Taking the top of a servo's deck as height zero, this shaft runs upright from an angle sensor's coupling, through the deck and the last gear, to the user's arm. The coupling's jaws grip a flat 1.0 mm thick between -3.2 and -2.0 mm; the deck has a 2.0 mm bore, 1.7 mm deep, and must take any push on the arm; a fixed block and neighbouring wheels leave a radius of 1.5 mm free up to the gear, which sits from 5.75 to 13.2 mm with a 3.5 mm bore that opens to 4.0 mm for its top 3.8 mm. The arm has a 25-tooth, 5.9 mm spline socket and an M2.5 screw, and ends level with 16.9 mm. Stall brings 0.34 N m and a 34 N side load at 15.2 mm. The servo sells 200,000 a year and needs one shaft each.

Every diameter lies on one axis, so the shaft is turned from brass C360 bar, which also hobs and taps cleanly.

The spline is hobbed, 3.4 mm long. Below it the shaft has a 5.2 mm neck and then only 3.99 mm, so the hob runs out in air. The neck also stops the shaft when it is pressed into the gear. The 3.99 mm length pilots in the gear's upper bore, and a 3.55 mm knurl bites into the 3.5 mm bore to carry the torque. Torsion there is 16 × 340 / (π × 3.55³) = 39 MPa.

Under the gear the shaft is 2.8 mm, which clears the fixed block by 0.1 mm. It steps to a 1.96 mm tail, and that shoulder stands on the deck and takes the push. Two flats milled on the tail's end leave the 1 mm tang. The M2.5 thread is 5 mm deep.

The model, in build123d:

```python
"""Output shaft. The origin lies in the tang's tip."""

import math
from build123d import *

SEAM = 18.6
DRAFT = 0.5
LEAD_IN = 0.1
SPLINE_TEETH, SPLINE_D, SPLINE_ROOT_D, SPLINE_L, SPLINE_TOP, SPLINE_CHAMFER = 25, 5.9, 5.4, 3.4, 35.5, 0.35
SPLINE_GROOVE_R = 0.33  # the hob leaves round grooves in place of vees
NECK_D, HUB_TOP = SPLINE_D - 2 * SPLINE_CHAMFER, 31.8
ARM_THREAD = 2.5
ARM_MOUTH_D = 3
ARM_THREAD_DEPTH, ARM_CORE_D, ARM_CORE_DEPTH = 5, 2.05, 6.5
HUB_BORE, HUB_BORE_DEPTH, WHEEL_BORE, SLIP, KNURL_BITE = 4, 3.8, 3.5, 0.01, 0.05
TAIL_D, TAIL_BORE, TAIL_PLAY, TAIL_BORE_L, TANG_L = 2.8, 2, 0.04, 1.7, 1.4
OUTPUT_Z = 24.35
FLATS = 1
TANG_TOP = SEAM - TAIL_BORE_L - LEAD_IN
TANG_Z = TANG_TOP - TANG_L
UP = (Align.CENTER, Align.CENTER, Align.MIN)
DOWN = (Align.CENTER, Align.CENTER, Align.MAX)


def level(z):
    return Plane.XY.offset(z)


def lean(height, angle=DRAFT):
    return height * math.tan(math.radians(angle))


def shaft_profile():
    """The output shaft's diameters and heights, from the tang's tip up to the spline."""
    tail_end, knurl, pilot, step = TAIL_BORE - TAIL_PLAY, WHEEL_BORE + KNURL_BITE, HUB_BORE - SLIP, HUB_TOP - HUB_BORE_DEPTH + 2 * LEAD_IN
    foot = SPLINE_TOP - SPLINE_L
    return [(tail_end - 4 * LEAD_IN, TANG_Z), (tail_end, TANG_Z + 2 * LEAD_IN), (tail_end, SEAM), (TAIL_D, SEAM), (TAIL_D, OUTPUT_Z),
            (knurl, OUTPUT_Z + 5 * LEAD_IN), (knurl, step), (pilot, step + 3 * LEAD_IN), (pilot, HUB_TOP), (NECK_D, HUB_TOP), (NECK_D, foot),
            (SPLINE_D, foot + SPLINE_CHAMFER), (SPLINE_D, SPLINE_TOP - SPLINE_CHAMFER), (NECK_D, SPLINE_TOP)]


top = SPLINE_TOP - TANG_Z
with BuildPart() as shaft:
    with BuildSketch(Plane.XZ):
        Polygon((0, 0), *[(d / 2, z - TANG_Z) for d, z in shaft_profile()], (0, top), align=None)
    revolve(axis=Axis.Z)
    with BuildSketch(level(top)):
        with PolarLocations(SPLINE_ROOT_D / 2 + SPLINE_GROOVE_R, SPLINE_TEETH):
            Circle(SPLINE_GROOVE_R)
    extrude(amount=-SPLINE_L, mode=Mode.SUBTRACT)
    # Thread for the arm's screw
    with Locations((0, 0, top)):
        CounterSinkHole(ARM_THREAD / 2, ARM_MOUTH_D / 2, ARM_THREAD_DEPTH, 90)
        Hole(ARM_CORE_D / 2, ARM_CORE_DEPTH)
    with Locations((0, 0, top - ARM_CORE_DEPTH)):
        Cone(0, ARM_CORE_D / 2, lean(ARM_CORE_D / 2, 31), align=DOWN, mode=Mode.SUBTRACT)
    # Tang that turns the coupling
    with GridLocations(0, FLATS + TAIL_BORE, 1, 2):
        Box(2 * TAIL_BORE, TAIL_BORE, TANG_L, align=UP, mode=Mode.SUBTRACT)

result = shaft.part
```
